Browline sunglasses carry a heavy dark bar over each eye. This one covers the top of the left rim and stiffens it.

Datum: middle of the front at lens-centre height; sizes run outward and up, and depths from the rim's middle surface, a sphere of 262 mm radius whose foremost point is 12 outward and 5.5 up.

- Rim: 2 mm deep, 0.9 mm wide, top edge at 22.5. Its upper corners have outside radii of 13.5 mm, centred at (21.5, 8.9), and 6.5 mm, centred at (58.3, 13.8).
- Two flat metal tabs, faces 1.1 mm behind the middle surface. The inner one reaches 17 outward and 24.5 up; the outer one runs from 58.2 to 66.6 outward and reaches 23.7 up. Screws of 1.2 mm pass forward through them at (14.1, 22.4) and (61.5, 21.5), reaching 2.6 and 3.3 mm beyond.
- Rim lock, to be hidden: from 64.6 to 66.6 outward, 9.9 to 14.7 up.
- Temple arm: its front end is 70 outward and 11 mm behind the sphere's foremost point, which is 4 mm behind the surface beside it, and must swing freely. So must its hinge leaf, which reaches 68 outward beside the brow's rear end, from 19 to 21 up.
- It shares 300 N mm of bending with the rim.
- No fixing may show in front.
- 30,000 a year.

Black PA6, injection moulded, gives the heavy look at little weight and needs no machining of its outline. The brow reaches 3.8 mm ahead of the rim's middle surface and 2.9 mm behind it, and this depth is what makes it stiff against the front's bending.

The outline is widest at a ridge just ahead of the middle surface. Behind the ridge the sides draw in by 1.4 degrees at the nose to 2.8 at the temple, ahead of it by a 17 degree bevel, so the mould parts on the ridge.

A channel clears the rim by 0.2 mm. Its back wall is upright, so the brow slides on from above. Between the two tabs the channel has a lip in front and one behind, which neither half of the mould can release, so a slide forms it there and draws down. Pockets open to the back take the two tabs and the lock, and a short outer leg hides the lock from the front. A horn sweeps back toward the temple and stops 0.2 mm short of the arm.

The pilot holes are 0.95 mm wide and 3.8 mm deep. They are blind and leave about 1 mm of plastic in front.

CAD program (FreeCAD, mm):

```python
"""Left brow."""

from math import asin, atan2, cos, degrees, radians, sqrt, tan
import FreeCAD as App
import Part
from FreeCAD import Vector

BASE_R = 262
CENTRE = Vector(-BASE_R, 12, 5.5)
LENS_W, LENS_H, LENS_GAP = 56, 44, 17
LENS_CORNERS = [(-29.1, 21), (27.8, 19), (23.6, -16.1), (-20.3, -20.8)]  # outline from the front
LENS_CORNER_R, LENS_SIDE_R = [13, 6, 11, 13], [220, 100, 80, 120]
RIM_W, RIM_H = 2, 0.9
RIM_OUT = 0.5
BRAZE = 0.08  # between the rim and the flat faces that lie on it
LOCK_AT = (64.6, 12.5)
PILOT_D, PILOT_DEPTH = 0.95, 3.8
BROW_TOP = [(13.3, 25.2), (28, 26.6), (50, 25.5), (70.7, 23.3)]
BROW_HORN = [(70.7, 16.8), (68.8, 16), (68, 14)]
BROW_LEGS = [(67.9, 9.8), (5.3, 12.3), (5.3, 19.2)]
BROW_FRONT, BROW_RIDGE, BROW_BACK = 3.8, 0.2, -2.9  # from the rim's middle surface
BROW_BEVEL, BROW_DRAFT, BROW_EDGE_R = 17, 2, 0.5
HORN_BLEND, HORN_R, HORN_Z = [(-12, 68), (-6.8, 56)], 18, 16.2
BROW_PLAY, SEAT_TAPER, LIP_TAPER = 0.2, 7, 12  # channel over the rim
BRIDGE_POCKET = [(0, 0), (17.5, 0), (17.5, 25), (13.6, 24.5), (5.6, 18.4), (0, 18.4)]
END_POCKET = [(57.5, 0), (67, 0), (67, 18.2), (68.6, 18.2), (68.6, 21.6), (66.8, 22.9), (57.5, 24.1)]
LOCK_POCKET = [(62, 0), (67, 0), (67, 15.1), (62, 15.1)]
POCKET_R = 0.6
BRIDGE_Z = 15.5
BRIDGE_SCREW = (14.1, 6.9)
END_AT, END_T, END_SCREW = (65.1, 20.2), 1.21, (-3.7, 1.3)
HINGE_REACH = 5.7
HINGE_MITRE = 2.3
SPLAY = 2.5
ARM_NOSE = 2.3
ARM_Y = 6.4
NOSE_GAP = 0.2


def pos(x=0, y=0, z=0):
    return App.Placement(Vector(x, y, z), App.Rotation())


def turn(axis, angle):
    return App.Placement(Vector(0, 0, 0), App.Rotation(Vector(*axis), angle))


def placed(shape, place):
    shape.Placement = place
    return shape


def on_sphere(y, z, depth=0):
    """A place on the lens's sphere, or a depth in front of it, with x along the normal."""
    r = BASE_R + depth
    pitch = asin((z - CENTRE.z) / r)
    yaw = asin((y - CENTRE.y) / r / cos(pitch))
    return pos(CENTRE.x, CENTRE.y, CENTRE.z) * turn((0, 0, 1), degrees(yaw)) * turn((0, 1, 0), -degrees(pitch)) * pos(r)


def ball(depth):
    """All that lies behind that depth."""
    half = Part.makeSphere(BASE_R + depth, Vector(0, 0, 0), Vector(0, 0, 1), 0, 90, 360)
    return placed(half, App.Placement(CENTRE, App.Rotation(Vector(0, 0, 1), 180)))


def facing(place):
    """The same place with z along the normal, x along its y and y along its z."""
    return place * turn((1, 1, 1), 120)


def beyond(place, reach=50):
    """The room in front of a place, or behind it if the reach is negative."""
    return placed(Part.makeBox(abs(reach), 200, 200, Vector(min(reach, 0), -100, -100)), place)


LENS, LENS_CENTRE = on_sphere((LENS_GAP + LENS_W) / 2, 0), Vector(-BASE_R, 0, 0)
LOCK = on_sphere(*LOCK_AT) * pos(y=RIM_W / 2)
BRIDGE = pos(y=-CENTRE.y) * on_sphere(CENTRE.y, BRIDGE_Z, -RIM_W / 2 - BRAZE)
END = on_sphere(*END_AT, -RIM_W / 2 - BRAZE)
END_TURN = degrees(atan2(-END.Rotation.multVec(Vector(0, 1, 0)).x, END.Rotation.multVec(Vector(1, 0, 0)).x))
PILOTS = [BRIDGE * pos(0, *BRIDGE_SCREW), END * pos(0, *END_SCREW)]
HINGE = END * pos(-END_T) * turn((0, 1, 0), -HINGE_MITRE) * pos(-HINGE_REACH)
TEMPLE = HINGE * turn((0, 0, 1), -END_TURN - SPLAY)
NOSE = pos(ARM_NOSE, ARM_Y)


def arc_centre(start, end, r):
    """The centre of an arc that bulges to the left of its way."""
    half = (end - start) * 0.5
    right = half.cross(Vector(0, 0, 1)).normalize()
    return start + half + right * sqrt(r**2 - half.Length**2)


def arc_middle(centre, start, end):
    return centre + ((start + end) * 0.5 - centre).normalize() * (start - centre).Length


def arc_edge(centre, start, end):
    return Part.Arc(start, arc_middle(centre, start, end), end).toShape()


def lens_outline():
    """The outline's arcs, each as its centre, start and end."""
    corners = [Vector(*p) for p in LENS_CORNERS]
    sides = [
        (arc_centre(start, end, r), r)
        for start, end, r in zip(corners, corners[1:] + corners[:1], LENS_SIDE_R)
    ]
    rounds = []
    for corner, r, (c0, r0), (c1, r1) in zip(corners, LENS_CORNER_R, sides[-1:] + sides, sides):
        gap = (c1 - c0).Length
        way = (c1 - c0).normalize()
        along = ((r0 - r) ** 2 - (r1 - r) ** 2 + gap**2) / (2 * gap)
        aside = way.cross(Vector(0, 0, 1)) * sqrt((r0 - r) ** 2 - along**2)
        foot = c0 + way * along
        centre = min((foot + aside, foot - aside), key=lambda p: (p - corner).Length)
        rounds.append((centre, c0 + (centre - c0).normalize() * r0, c1 + (centre - c1).normalize() * r1))
    arcs = []
    for (centre, _), before, after in zip(sides, rounds, rounds[1:] + rounds[:1]):
        arcs += [before, (centre, before[2], after[1])]
    return arcs


OUTLINE = lens_outline()


def grown_outline(by):
    arcs = []
    for centre, start, end in OUTLINE:
        arcs.append(arc_edge(centre, *(p + (p - centre).normalize() * by for p in (start, end))))
    return Part.Wire(arcs)


def rim_front():
    """The rim's front at the top of the lens, whose outline is laid on the sphere from its far pole."""
    pole = LENS_CENTRE * 2
    top = max((arc_middle(*arc) for arc in OUTLINE), key=lambda p: p.y)
    ray = Vector(0, top.x, top.y) - pole
    return (pole + ray * (pole.Length / ray.Length) ** 2).x + RIM_W / 2


def spline(points):
    curve = Part.BSplineCurve()
    curve.interpolate(points)
    return curve.toShape()


def brow_line(inset, depth=0, x=None):
    """The brow's outline, drawn in by so much: on the sphere at a depth, or flat at x."""
    flat, points = [Vector(*p) for p in BROW_TOP + BROW_HORN + BROW_LEGS], []
    for before, p, after in zip(flat[-1:] + flat, flat, flat[1:] + flat):
        a, b = (side.normalize().cross(Vector(0, 0, 1)) for side in (p - before, after - p))
        q = p + (a + b) * (inset / (1 + a.dot(b)))
        points.append(on_sphere(q.x, q.y, depth).Base if x is None else Vector(x, q.x, q.y))
    top = points[:len(BROW_TOP)]
    under = points[len(BROW_TOP):-len(BROW_LEGS)]
    legs = points[-len(BROW_LEGS):]
    return Part.Wire([
        spline(top),
        Part.LineSegment(top[-1], under[0]).toShape(),
        spline(under),
        *Part.makePolygon([under[-1], *legs, top[0]]).Edges,
    ])


def behind_brow():
    """The room behind the brow, less the horn that sweeps back to the temple."""
    start, end = (Vector(*p) for p in HORN_BLEND)
    outline = Part.Wire([
        arc_edge(arc_centre(start, end, HORN_R), start, end),
        *Part.makePolygon([end, Vector(end.x, 80, 0), Vector(start.x, 80, 0), start]).Edges,
    ])
    horn = Part.Face(outline).extrude(Vector(0, 0, 20))
    return ball(BROW_BACK).cut(placed(horn, pos(z=HORN_Z) * turn((0, 1, 0), BROW_DRAFT)))


def funnel(grow, way, taper):
    """The lens's outline, grown by so much at the rim's front, and widening forward (1) or backward (-1)."""
    front = rim_front()
    wires = [
        placed(grown_outline(grow + far * tan(radians(taper))), facing(LENS * pos(front + way * far)))
        for far in (-2, 8)
    ]
    return Part.makeLoft(wires, True, True)


def rim_channel():
    """Its back wall is upright, so that the brow slides on from above."""
    back_r = sqrt((BASE_R - RIM_W / 2 - BROW_PLAY) ** 2 - (LENS_H / 2 + RIM_OUT - CENTRE.z) ** 2)
    back = placed(
        Part.makeCylinder(back_r, 2 * LENS_H, Vector(0, 0, -LENS_H)),
        App.Placement(CENTRE, App.Rotation(Vector(0, 0, 1), 180)),
    )
    return funnel(RIM_OUT + BROW_PLAY, -1, SEAT_TAPER).common(ball(RIM_W / 2 + BROW_PLAY)).cut(back)


def pocket_outline(points, x, inset=0):
    """The pocket's outline at x with its corners rounded, then drawn in by so much."""
    normal = Vector(1, 0, 0)
    flat, rounds = [Vector(x, *p) for p in points], []
    for before, p, after in zip(flat[-1:] + flat, flat, flat[1:] + flat):
        a, b = (normal.cross(side.normalize()) for side in (p - before, after - p))
        r = POCKET_R if a.cross(b).x > 0 else -POCKET_R  # negative in an inner corner
        centre = p + (a + b) * (r / (1 + a.dot(b)))
        rounds.append((centre, centre - a * (r - inset), centre - b * (r - inset)))
    edges = []
    for this, after in zip(rounds, rounds[1:] + rounds[:1]):
        edges += [arc_edge(*this), Part.LineSegment(this[2], after[1]).toShape()]
    return Part.Wire(edges)


def pocket(points, *floors):
    start = floors[0].Base.x - 8
    wires = [pocket_outline(points, start), pocket_outline(points, start + 12, 12 * tan(radians(1)))]
    recess = Part.makeLoft(wires, True, True)
    for floor in floors:
        recess = recess.cut(beyond(floor))
    return recess


def lock_pocket():
    return pocket(
        LOCK_POCKET,
        *(LOCK * turn((0, 0, 1), angle) * pos(RIM_W / 2 + BROW_PLAY + BRAZE) for angle in (0, 45)),
    )


def make_left_brow():
    draft, bevel = 10 * tan(radians(BROW_DRAFT)), (BROW_FRONT + 1 - BROW_RIDGE) * tan(radians(BROW_BEVEL))
    lines = [brow_line(draft, x=-14), brow_line(0, BROW_RIDGE), brow_line(bevel, BROW_FRONT + 1), brow_line(bevel, x=8)]
    brow = Part.makeLoft(lines, True, True)
    brow = brow.common(ball(BROW_FRONT))
    brow = brow.cut(behind_brow())
    brow = brow.cut(beyond(TEMPLE * NOSE * pos(NOSE_GAP), -50))
    brow = brow.makeFillet(BROW_EDGE_R, brow.Edges)
    brow = brow.cut(rim_channel())
    brow = brow.cut(funnel(RIM_OUT - RIM_H, 1, LIP_TAPER))
    brow = brow.cut(funnel(-RIM_H, -1, SEAT_TAPER))
    brow = brow.cut(pocket(BRIDGE_POCKET, BRIDGE))
    brow = brow.cut(pocket(END_POCKET, END))
    brow = brow.cut(lock_pocket())
    for pilot in PILOTS:
        brow = brow.cut(placed(Part.makeCylinder(PILOT_D / 2, PILOT_DEPTH), facing(pilot)))
    return brow


result = make_left_brow()
Part.show(result)
```
